This is the main iron of a smoothing choke behind a 100/120 Hz rectifier. The winding has 32 turns and carries 11.5 A rms, in charging pulses that average 8 A. We want at least 1.2 mH, without saturating at the peak of the pulses.

Origin at the coil's centre. The bobbin has a 26.6 mm square bore, is 38.4 mm long and 51.4 mm wide outside. A separate flat yoke, 78 x 13 mm and 26 mm thick, closes the magnetic path; its near face is 19.5 mm ahead of the origin, and it will be pressed hard against your part. M4 clamping bolts pass through at ±32.5 mm, 26 mm behind the origin. The whole choke is varnished after assembly and runs in cabinet air up to about 50 °C. We need 400 a year.

DC through the winding would saturate a closed core, so the path needs an air gap that stays put when the yoke is clamped. I build it into the iron: an E-shaped stack whose middle limb is 0.6 mm shorter than the outer two. The yoke then seats on the outer limbs, and no spacer is needed.

The stack is 26 mm of M400-50A sheet, stamped to the standard EI 78 shape: 78 x 52 mm, a 26 mm middle limb, and 13 mm outer limbs and back. It enters the bobbin with 0.3 mm play all round. Two 4.5 mm holes in the back take the bolts.

Inductance is µ₀ x 32² x 0.026²/0.0006 = 1.45 mH, neglecting the iron. Taken as half-sines, the pulses peak at 4/π x 11.5²/8 = 21 A. Flux density there is µ₀ x 32 x 21/0.0006 = 1.41 T, and it reaches 1.5 T at 22 A, so the iron doesn't saturate, but has little to spare.

The part in OpenSCAD (millimetres):

```openscad
// Choke core.

$fn = 96;

CHOKE = [26, 26, 4.5];
CHOKE_GAP = 0.6;

eps = 0.01;

// The E of the core; the tongue points along +y.
module core_e(core, gap = 0) {
    a = core[0];
    stack = core[1];
    hole = core[2];

    linear_extrude(height = stack, center = true)
        difference() {
            translate([-1.5 * a, -1.25 * a])
                square([3 * a, 2 * a]);

            for (s = [-1, 1]) {
                // winding window
                translate([s * 0.75 * a - a / 4, -0.75 * a])
                    square([a / 2, 1.5 * a + eps]);

                translate([s * 1.25 * a, -a])
                    circle(d = hole);
            }

            // air gap at the end of the tongue
            if (gap > 0)
                translate([-a / 2 - eps, 0.75 * a - gap])
                    square([a + 2 * eps, gap + eps]);
        }
}

core_e(CHOKE, CHOKE_GAP);
```
